At each end of a toy robot's motor shaft, this piece turns the shaft's rotation into a leg's step, with a throw of 5 mm. The shaft is 5.4 mm round with flats 3.7 mm apart and ends 18.5 mm from the robot's centre. The piece sits against a hub whose outer face is at 16.5 mm and which has one 1.6 mm hole for the leg's screw, 5 mm from the axis and square to the flats. A screw with a 5 mm head in the shaft's end must press this piece inward. Torque peaks at 0.04 N m, fixed walls stand 12 mm ahead of and behind the axis, and a child assembles it; 60,000 a year.

A child will push this on without looking which way round it goes, and the flats allow two ways. I therefore put a pilot on both sides of the bore, 5 mm out, so one of them always meets the hub's hole.

The disc is 3 mm plywood, laser-cut, with the two 1.6 mm pilots drilled. Its outer face is at 19.5 mm, 1 mm beyond the shaft's end, so the end screw clamps the disc and doesn't bottom on the shaft. The screw's head bears on the wood beside the flats, 0.65 mm deep on each side.

A diameter of 22 mm leaves 1 mm to each wall and 5.2 mm of wood outside the pilots. Between pilot and bore there are 2.35 mm. At peak torque the leg's screw pushes with 0.04 / 0.005 = 8 N.

The part in CadQuery (millimetres):

```python
"""Crank disc, with the shaft's axis along z. Its inner face, z = 0, lies on the hub, 16.5 mm from the robot's centre.

The shaft ends 1 mm under its outer face, so that the shaft screw presses the disc on to the hub.
"""

import cadquery as cq

PLY = 3  # each lot of sheets is measured, and the joints are cut to that thickness
PILOT = 1.6
SHAFT_D = 5.4
SHAFT_FLATS = 3.7
DISC_D, CRANK_R = 22, 5
BORE_PLAY = 0.1  # on the round of the output shaft; the flats are a push fit
SIDES = (1, -1)


def two_flats(diameter, flats, length):
    """A round bar with flats above and below."""
    bar = cq.Workplane("XY").circle(diameter / 2).extrude(length)
    return bar.intersect(cq.Workplane("XY").rect(diameter + 1, flats).extrude(length))


def shaft_hole():
    """For the TT output shaft: it is pushed on by hand, and the flats drive."""
    return two_flats(SHAFT_D + BORE_PLAY, SHAFT_FLATS, PLY)


result = (
    cq.Workplane("XY")
    .circle(DISC_D / 2)
    .pushPoints([(0, side * CRANK_R) for side in SIDES])
    .circle(PILOT / 2)
    .extrude(PLY)
    .cut(shaft_hole())
)
```
